- Closes the rear of a robot joint over its driver board, and comes off for service.
- Datum: the point where the joint's axis meets the housing's rear rim; z outward. The rim is cut at 15° and is highest on the side of the joint's port.
- Rim: 149 mm outside, 139 mm inside. Foam 3 mm thick lies on it and seals when pressed to 2 mm.
- Three pillars with M4 threads end at z = 17.6, on a 48 mm radius, at 60°, 180° and 300° from the port's direction.
- Protection: IP54, among spatter, grinding dust and knocks.
- 200 a year.

PC-ABS is tough enough for knocks. Moulding suits 200 a year only if the tool stays simple, so everything draws along the axis: 1° of draft, no undercut, and the slanted rim as the parting line.

The cap is a 2.5 mm shell with its top at z = 32. It is about 50 mm deep on the side away from the port and 10 mm on the port's side. Its rim stops 2 mm off the housing, which is the squeezed height of the foam.

Three bosses stand on the pillars, so the pillars fix that gap and not the fitter's hand. Each has a 2 mm floor with a 4.5 mm hole, at the bottom of a 9.4 mm well that takes the screw's head and a sealing washer.

Grooves 0.8 mm deep break up the flat top and leave 1.7 mm of wall. They keep clear of the bosses.

CAD program (FreeCAD, mm):

```python
"""Large cap. Its z counts from the joint's coupling face, so the brief's datum lies at z = 163. The port looks along x."""

import math
import FreeCAD as App
import Part
from FreeCAD import Vector

CLEAR = {2.5: 2.9, 3: 3.4, 4: 4.5, 5: 5.5, 6: 6.6, 8: 9, 10: 11}

pillar_radius = 48
pillar_m = 4

d = 149
rim_z = 163  # the slanted rear rim, on the axis
top = 195
deck = 130
upper_pillar = 25

SLANT = 15
SEAM = 2
CAP_WALL, CAP_DRAFT, CAP_GROOVE, CAP_GROOVE_PITCH = 2.5, 1, 3, 7
PLATE, PILLAR, BOARD = 4, 20, 1.6  # stack behind the motor
PILLAR_ANGLES = (60, 180, 300)

boss_z = deck + PLATE + PILLAR + BOARD + upper_pillar


def sin(a):
    return math.sin(math.radians(a))


def cos(a):
    return math.cos(math.radians(a))


def tan(a):
    return math.tan(math.radians(a))


def polar(r, angle, z=0):
    return Vector(r * cos(angle), r * sin(angle), z)


NYLON_WASHER = {3: (3.2, 7, 0.5), 4: (4.3, 9, 0.8)}  # bore, outside, thickness


def rim_plane(lift=0):
    rim = App.Placement(Vector(0, 0, rim_z), App.Rotation(Vector(0, 1, 0), -SLANT))
    return rim * App.Placement(Vector(0, 0, lift), App.Rotation())


def cap_bosses():
    """Places of the three bosses, their diameter, and that of the wells in which the screw heads lie on their sealing washers."""
    well = NYLON_WASHER[pillar_m][1] + 0.4
    return [polar(pillar_radius, a, boss_z) for a in PILLAR_ANGLES], well + 3.6, well


def cap_body(inset):
    low, radius = rim_z - d / 2 * tan(SLANT) - 2, d / 2 - inset
    high = top - inset - low
    body = Part.makeCone(radius, radius - high * tan(CAP_DRAFT), high, Vector(0, 0, low))
    top_edge = [e for e in body.Edges if e.CenterOfMass.z > top - inset - 0.01]
    return body.makeFillet(6 - inset, top_edge)


def cap_boss_solids():
    places, boss, _ = cap_bosses()
    high = top - boss_z - 1
    return [Part.makeCone(boss / 2, boss / 2 + high * tan(CAP_DRAFT), high, p) for p in places]


def cap_hollows():
    """The wells of the screw heads, and the screws' holes."""
    places, _, well = cap_bosses()
    deep, hole = top - boss_z - 2, CLEAR[pillar_m] / 2
    hollows = []
    for p in places:
        hollows.append(Part.makeCylinder(hole, deep, p))
        hollows.append(Part.makeCone(well / 2, well / 2 + deep * tan(CAP_DRAFT), deep, p + Vector(0, 0, 2)))
    return hollows


def cap_grooves():
    places, boss, _ = cap_bosses()
    deep, clear = 0.8, boss / 2 + 2
    floor = top - deep
    disc = Part.makeCylinder(d / 2 - 12, deep, Vector(0, 0, floor))
    count = 2 * round(d / 2 / CAP_GROOVE_PITCH) - 7
    grooves = []
    for i in range(count):
        x = (i - (count - 1) / 2) * CAP_GROOVE_PITCH
        groove = Part.makeBox(CAP_GROOVE, d, deep, Vector(x - CAP_GROOVE / 2, -d / 2, floor)).common(disc)
        for p in places:
            # a groove that only touches the circle round a boss stays whole
            if abs(p.x - x) < clear + CAP_GROOVE / 2 - 0.01:
                groove = groove.cut(Part.makeCylinder(clear, deep + 2, Vector(p.x, p.y, floor - 1)))
        grooves.extend(groove.Solids)
    return grooves


above_rim = Part.makeBox(2 * d, 2 * d, d, Vector(-d, -d, 0)).transformed(rim_plane(SEAM).toMatrix())

cap = cap_body(0).cut(cap_body(CAP_WALL))
cap = cap.common(above_rim)
cap = cap.fuse(cap_boss_solids()).removeSplitter()
cap = cap.cut(cap_hollows())
cap = cap.cut(cap_grooves())

result = cap.removeSplitter()
Part.show(result)
```
